The rear corner of each wing on a small swimming and flying robot hangs on a removable pin, so twenty pins are needed a year for ten robots. The pin passes through a printed fork with two cheeks, each 2.5 mm thick, 11.4 mm apart and bored 2.2 mm, and through a printed wing hub 11 mm long between them, whose bore is 2.2 mm at its narrow middle. The hub swings 60 degrees up to 11 times a second and also rocks on the pin, with up to 20 N across it, in fresh and sea water; a user must be able to draw the pin at the lakeside with a hand tool.

The pin must resist water, come out easily and never work loose. I turn it from 303 stainless, which machines well and needs no coating if it is rinsed after sea water.

At 2 mm in diameter it has 0.2 mm of clearance in the printed bores, so it slides out by hand. With 20 N in the middle of a 13.9 mm span, the bending moment is 20 x 13.9 / 4 = 70 N mm, or 89 MPa. Hardening is not needed.

An E-clip at each end holds it. A head at one end would save a clip, but then the pin could be drawn one way only. The fork is 16.4 mm over its cheeks and the grooves are 16.6 mm apart, which leaves 0.2 mm of play. Each groove is 1.5 mm in diameter and 0.45 mm wide, with 0.8 mm of pin beyond it to back the clip. The whole pin is 19.1 mm long, with 0.2 mm chamfers to help it through the hub.

CAD program (FreeCAD, mm):

```python
"""Anchor pin."""

import FreeCAD as App
import Part
from FreeCAD import Vector

LEAD_IN = 0.2
CLIP_PIN_D, CLIP_PIN_END, PRINT_FIT = 2, 0.8, 0.2
SWIVEL_L = 11
CHEEK = 2.5
CLIP_15 = (1.5, 4, 0.4)
FORK_GAP = SWIVEL_L / 2 + PRINT_FIT
ANCHOR_GRIP = 2 * (FORK_GAP + CHEEK) + PRINT_FIT


def turned(diameter, length, edge=LEAD_IN):
    """A shaft up from z = 0, with a lead-in at both ends."""
    shaft = Part.makeCylinder(diameter / 2, length)
    ends = [e for e in shaft.Edges if isinstance(e.Curve, Part.Circle)]
    return shaft.makeChamfer(edge, ends)


def ring(outside, bore, length):
    return Part.makeCylinder(outside / 2, length).cut(Part.makeCylinder(bore / 2, length))


def grooved(pin, diameter, clip, heights):
    """Grooves for clips, each from its height upward."""
    groove = ring(diameter + 1, clip[0], clip[2] + 0.05)
    return pin.cut([groove.translated(Vector(0, 0, z)) for z in heights])


CLIP_PIN_OVER = CLIP_15[2] + 0.05 + CLIP_PIN_END
grip = ANCHOR_GRIP

pin = turned(CLIP_PIN_D, grip + 2 * CLIP_PIN_OVER).translated(Vector(0, 0, -grip / 2 - CLIP_PIN_OVER))
result = grooved(pin, CLIP_PIN_D, CLIP_15, [-grip / 2 - CLIP_15[2] - 0.05, grip / 2])
Part.show(result)
```
